The power electronics of a robot are assembled on this tray, which is then lowered through a 480 × 401 mm deck opening onto two side ledges 430 mm apart. With x from the centre line and y aft from the front fixing screws, M5 threads lie at x ±226, y 0 and 335; the opening spans y −35 to 366. Controllers stand at (±185, 160) on feet ±22 by ±113 mm. Other M5 feet are at (±33, 45), (74, 4), (74, 118), (30, 108) and (30, 138), and shield pillars at (±170, 18), (−88, 81.5) and (42, 81.5). Motor leads rise at (−45, 154) and (45, 309) and turn outboard. Eight cable anchors are needed. The units weigh 3.4 kg and are shaken off-road; 1,000 trays a year.

Everything is mounted on the bench, so the tray must pass the deck opening fully loaded. At 474 × 387 mm it clears the sides by 3 mm each.

It is a flat 3 mm sheet of 5052 aluminium, laser cut and left bare. With the copper bars, shield and screws (0.8 kg) and the sheet itself (1.3 kg), the 3.4 kg of units become 5.5 kg. A 10 g jolt on that is about 540 N; across the ledges that gives roughly 60 MPa at the windows, under half the yield of 5052-H32, so no folded edges are needed.

Eighteen 6.4 mm holes take self-clinching M5 nuts for the feet and pillars. All screws then go in from above, with nothing to hold underneath. Four 5.5 mm holes fix the tray to its ledges.

Two windows of 108 × 76 mm let the motor leads up and reach outboard of them, so the leads can bend towards their controllers. Each cable anchor is a pair of slots with a bridge between them for a tie, cut in the same pass and needing no extra parts.

CAD program (CadQuery, mm):

```python
"""Power tray. The front fixing screws lie at y = -510 here, so the brief's y is this y + 510; the underside is z = 0."""

import cadquery as cq

SIDES = {"left": 1, "right": -1}
CLEAR = {3: 3.2, 4: 4.5, 5: 5.5, 6: 6.6, 8: 9, 10: 11, 12: 13, 16: 16.5, 20: 20.5}  # holes for screws
TIE_SLOT = (4, 8)
TIE_BRIDGE = 12
SPROCKET_Y = -525
CHAINS = {"left": (52, 169.3), "right": (76, 324.2)}  # links, and the centre distance that they give
TRAY_W, TRAY_T, TRAY_SCREW_X = 474, 3, 226
POWER_TRAY, POWER_TRAY_SCREWS = (-535, -148), (-510, -175)
LEAD_WINDOW, LEAD_WINDOW_X = (108, 76), 76
CLINCH = {5: (6.4, 8.7, 2), 6: (8.75, 11, 12.7)}  # self-clinching nuts: hole, body, height
FEED_Y, PLUS_Y, MINUS_Y = -485, -445, -412  # the three copper bars
CONTROLLER_X = 185
CONTROLLER_Y = -350
CONTROLLER_FEET = [(x, y) for x in (-22, 22) for y in (-113, 113)]
CONTACTOR_FEET = [(-33, 0), (33, 0)]
FUSE_BLOCK_AT = (94, -449)
FUSE_BLOCK_FEET = [(-20, -57), (-20, 57)]
HOLDER_POLE = 25
RETURN_AT, RETURN_FEET = (8, MINUS_Y + HOLDER_POLE), [(22, -15), (22, 15)]
PILLARS = [(-170, -492), (170, -492), (-88, (PLUS_Y + MINUS_Y) / 2), (42, (PLUS_Y + MINUS_Y) / 2)]
FEED_TIE, COIL_TIE, BREAKOUT_TIE, BRANCH_TIE = (-60, -462), (-112, -420), (185, -178), (120, -285)
PLUS_TIE, MINUS_TIE = (-22, -215), (6, -215)


def rounded_plates(points, size, radius):
    """Plates of the tray's thickness with rounded corners, one centred on each point."""
    outline = cq.Sketch().push(points).rect(*size).reset().vertices().fillet(radius)
    return cq.Workplane("XY").placeSketch(outline).extrude(TRAY_T)


def tie_slots(points):
    """Two slots with a bridge between them, for a cable tie."""
    centres = [(x + s * TIE_BRIDGE / 2, y) for x, y in points for s in (-1, 1)]
    return rounded_plates(centres, TIE_SLOT, 1)


def middle(span):
    return sum(span) / 2


def length_of(span):
    return span[1] - span[0]


POWER_UNITS = [("Motor controller", (-CONTROLLER_X, CONTROLLER_Y), CONTROLLER_FEET), ("Motor controller", (CONTROLLER_X, CONTROLLER_Y), CONTROLLER_FEET),
               ("Contactor", (0, middle((FEED_Y, PLUS_Y))), CONTACTOR_FEET), ("Fuse block", FUSE_BLOCK_AT, FUSE_BLOCK_FEET),
               ("Return post", RETURN_AT, RETURN_FEET)]
POWER_TIES = [PLUS_TIE, MINUS_TIE, FEED_TIE, COIL_TIE, *[(s * x, y) for s in (-1, 1) for x, y in (BREAKOUT_TIE, BRANCH_TIE)]]


def feet_of(units):
    return [(x + u, y + v) for _, (x, y), feet in units for u, v in feet]


def motor_y(side):
    return SPROCKET_Y + CHAINS[side][1]


def tray_blank(span, screws, units):
    return (
        rounded_plates([(0, middle(span))], (TRAY_W, length_of(span)), 10)
        .faces(">Z")
        .workplane(origin=(0, 0, 0))
        .pushPoints([(s * TRAY_SCREW_X, y) for s in (-1, 1) for y in screws])
        .hole(CLEAR[5])
        .pushPoints(feet_of(units))
        .hole(CLINCH[5][0])
    )


lead_windows = [(-s * LEAD_WINDOW_X, motor_y(side) - 4) for side, s in SIDES.items()]

tray = (
    tray_blank(POWER_TRAY, POWER_TRAY_SCREWS, POWER_UNITS)
    .pushPoints(PILLARS)
    .hole(CLINCH[5][0])
    .cut(rounded_plates(lead_windows, LEAD_WINDOW, 15))  # the motors' leads come up here
    .cut(tie_slots(POWER_TIES))
)

result = tray
```
